This piece clamps the valve seat of a paint spray gun and passes the paint on to the tip. Measure from its front face, going back.

The diffuser round it starts at 3 mm. It is tapped M10x1 for 13 mm, then bored 9 mm to a floor at 21 mm. On that floor lie a copper washer, the carbide seat (8.9 mm across, 3 mm long, 2.5 mm bore) and a second washer, each washer 0.8 mm thick with a 7 mm hole. Your piece must squeeze this stack and touch nothing else in the diffuser.

The tip housing, bored 10 mm, is drawn hard against your front face. Inside it a rubber seal with a 5.85 mm hole presses on the same face. From the seal a steel saddle with a 3 mm bore leads to the tip, and it stays in the housing when the tip is pulled out. Paint at 248 bar pushes the seat forward with up to 1.5 kN, and 2.3 kN at proof. If the tip is off, the paint mustn't leave as one jet. Solvent and water paints; 20,000 a year.

The stack ends 16.4 mm behind the front face, so that is the length. The head is 2.5 mm thick and stays 0.5 mm off the diffuser, so all the tightening goes into the copper.

I turn it from 14 mm hexagon bar in 303 stainless. The hexagon takes the spanner and leaves a metal ring outside the housing's 10 mm bore to bear on. Behind it, a relief of 8.6 mm lets the M10 thread run out, and a plain 8.7 mm end presses on the washer.

A straight bore would throw a jet. The 3 mm bore therefore stops 2 mm short of the front, against a bridge. Four 2 mm holes on a 3.8 mm circle lead the paint round it. They total 12.6 mm² against the seat's 4.9 mm², so they don't throttle the flow. They reach 5.8 mm across, just inside the rubber seal. With the tip housing off, no bore follows in which the streams could join again; with only the tip pulled out of it, they still meet in the saddle's 3 mm bore. As drawn, that runs straight through, so they leave as one jet, and the need is missed until the saddle is changed. No change to the piece itself cures this, because that bore lies in front of it.

So I ask the saddle's designer to stop the bore 2 mm short of the tip, against a bridge, and to drill two 1 mm holes through the bridge, one leaning towards each end of the tip's cylinder. They splay 25° from the axis and open with their centres 3.2 mm apart, inside the tip's 4.5 mm inlet. Their 1.6 mm² is ten times the 0.15 mm² of a 517 tip, so they don't throttle it. With the tip out, the paint can drive the saddle forward until 4.6 mm is left to the housing's front wall. Even then the streams strike that wall 2 × (1.6 + 4.6 × tan 25°) = 7.5 mm apart, outside its 6 mm mouth, and break up there. The saddle's rear end stays as it is, and so does my piece.

Broken-up paint at this pressure can still hurt, so I also ask for a warning on the gun and in its manual: let off the pressure and lock the trigger before pulling out the tip.

CAD program (OpenSCAD, mm):

```openscad
// Seat holder.

$fn = 96;

HOLDER_THREAD = [10, 1];
STRAP_T = 1.2;
GASKET_T = 1.5;
DIFFUSER_NECK = 3;
DIFFUSER_HEX_L = 5.5;
DIFFUSER_THREAD_L = 13.5;
HOLDER_HEX = 14;
HOLDER_HEAD = 2.5;
HOLDER_GAP = 0.5;
HOLDER_RELIEF = [8.6, 2];
SEAT_FLOOR = 18;
BAFFLE_T = 2;
BYPASS_D = 2;
BYPASS_AT = 1.9;
BYPASS_L = 4.5;
BYPASSES = 4;
SEAT_D = 8.9;
SEAT_L = 3;
SEAT_WASHER_T = 0.8;
SADDLE_BORE = 3;
EYE_X = -GASKET_T - STRAP_T;
DIFFUSER_HEX_Z = DIFFUSER_THREAD_L + DIFFUSER_NECK;
DIFFUSER_STEP_Z = DIFFUSER_HEX_Z + DIFFUSER_HEX_L;
DIFFUSER_X = EYE_X - DIFFUSER_STEP_Z;
FACE_X = DIFFUSER_X - HOLDER_GAP - HOLDER_HEAD;
SEAT_X = DIFFUSER_X + SEAT_FLOOR - SEAT_WASHER_T - SEAT_L;
HOLDER_L = SEAT_X - SEAT_WASHER_T - FACE_X;
eps = 0.01;

function corners(d) = d / cos(30);

// A hexagon's envelope, with its corners turned off at 30 degrees.
function hexagon_rows(af, z0, z1) =
    let (d = corners(af) + 0.1,
         drop = (d - af + 0.4) / 2 * tan(30))
    [[af - 0.4, z0], [d, z0 + drop], [d, z1 - drop], [af - 0.4, z1]];

HOLDER = concat(
    hexagon_rows(HOLDER_HEX, 0, HOLDER_HEAD),
    [
        [HOLDER_RELIEF[0], HOLDER_HEAD],
        [HOLDER_RELIEF[0], HOLDER_HEAD + HOLDER_RELIEF[1]],
        [HOLDER_THREAD[0], HOLDER_HEAD + HOLDER_RELIEF[1]],
        [HOLDER_THREAD[0], HOLDER_L - 3.5],
        [SEAT_D - 0.2, HOLDER_L - 2.8],
        [SEAT_D - 0.2, HOLDER_L]
    ]
);

// The corners [radius, z] of a turned outline, from the axis to the axis.
function points(rows) = concat(
    [[0, rows[0][1]]],
    [for (row = rows) [row[0] / 2, row[1]]],
    [[0, rows[len(rows) - 1][1]]]
);

module hexagon() {
    translate([0, 0, -eps])
        cylinder(d = corners(HOLDER_HEX), h = HOLDER_L + 2 * eps, $fn = 6);
}

module holder() {
    intersection() {
        rotate_extrude()
            polygon(points(HOLDER));
        hexagon();
    }
}

module bore() {
    translate([0, 0, BAFFLE_T])
        cylinder(d = SADDLE_BORE, h = HOLDER_L - BAFFLE_T + eps);
}

module bypasses() {
    for (i = [0 : BYPASSES - 1])
        rotate([0, 0, i * 360 / BYPASSES])
            translate([BYPASS_AT, 0, -eps])
                cylinder(d = BYPASS_D, h = BYPASS_L + eps);
}

difference() {
    holder();
    bore();
    bypasses();
}
```
